An electrician reaches the terminals and plugs of a rotary table's motor box through an upright opening, 116 mm wide and 170 mm high, and this part closes it. Around the opening runs a flat land 13 mm wide under a 1 mm rubber gasket. Measured from the opening's middle, ten M5 threads lie at x = ±64.5 mm with y = ±30.5 and ±91.5 mm, and at x = 0 with y = ±91.5 mm. Coolant splashes the outside, there are 230 V terminals inside, and the part comes off for service. A 2.5 mm² earth lead from the box's earth terminal ends in an M5 ring terminal for this part. Quantity: 200 a year.

The closure must press a gasket evenly and survive coolant and repeated removal. A flat 2 mm sheet of stainless 304 does this without a coating that screw heads would chip.

It measures 142 × 196 mm, which covers the 13 mm land on every side. The ten 5.5 mm holes clear M5 screws and lie in the middle of the land. Their pitch is at most 64.5 mm, so no long stretch of sheet is left to lift off the rubber.

The outline and holes are laser-cut together. Edges are deburred and corners rounded to 4 mm, because the hatch is handled bare. With no folds, it lies flat on the gasket.

The rubber parts the hatch from the box, and its screws alone are no dependable earth, so without its earth lead a loose 230 V wire could make it live. A stainless M5 × 12 earth stud with a 10 mm flange is therefore welded to its inner face, 16 mm to the left of the middle and 15 mm above it, seen from outside. There it stands inside the opening, clear of the gasket, and takes the lead's ring terminal under a lock nut.

CAD program (FreeCAD, mm):

```python
"""Hatch."""

import FreeCAD as App
import Part
from FreeCAD import Vector

SHEET = 2
WINDOW_R = 4
CLEAR = {3: 3.4, 4: 4.5, 5: 5.5, 6: 6.6, 8: 9, 10: 11, 12: 13, 20: 20.3, 32: 32.3}  # screws and glands
FRAME_W = 13
HATCH_W = 142
HATCH_H = 196
HATCH_STUD = (-16, 15)  # for the earth lead
STUD_D = 5
STUD_L = 12
STUD_FLANGE = 10
STUD_FLANGE_T = 1.5


def centred(w, h, inset=0):
    return inset - w / 2, w / 2 - inset, inset - h / 2, h / 2 - inset


def round_the_rim(w, h, inset, across, down):
    x0, x1, y0, y1 = centred(w, h, inset)
    return [(x0 + (x1 - x0) * i / across, y0 + (y1 - y0) * j / down) for i in range(across + 1) for j in range(down + 1) if i in (0, across) or j in (0, down)]


def sized(points, d):
    return [(x, y, d) for x, y in points]


HATCH_BOX = centred(HATCH_W, HATCH_H)
HATCH_SCREWS = round_the_rim(HATCH_W, HATCH_H, FRAME_W / 2, 2, 3)
box = HATCH_BOX
thickness = SHEET
holes = sized(HATCH_SCREWS, CLEAR[5])
radius = WINDOW_R

x0, x1, y0, y1 = box
flat = Part.makeBox(x1 - x0, y1 - y0, thickness, Vector(x0, y0, 0))
flat = flat.makeFillet(radius, [e for e in flat.Edges if e.BoundBox.ZLength > thickness / 2])
flat = flat.cut([Part.makeCylinder(d / 2, thickness + 2, Vector(x, y, -1)) for x, y, d in holes])
# the earth stud, welded to the inner face at z = 0; drawn as one with the sheet
flat = flat.fuse([Part.makeCylinder(d / 2, length + thickness / 2, Vector(*HATCH_STUD, -length)) for d, length in ((STUD_FLANGE, STUD_FLANGE_T), (STUD_D, STUD_L))])

result = flat
Part.show(result)
```
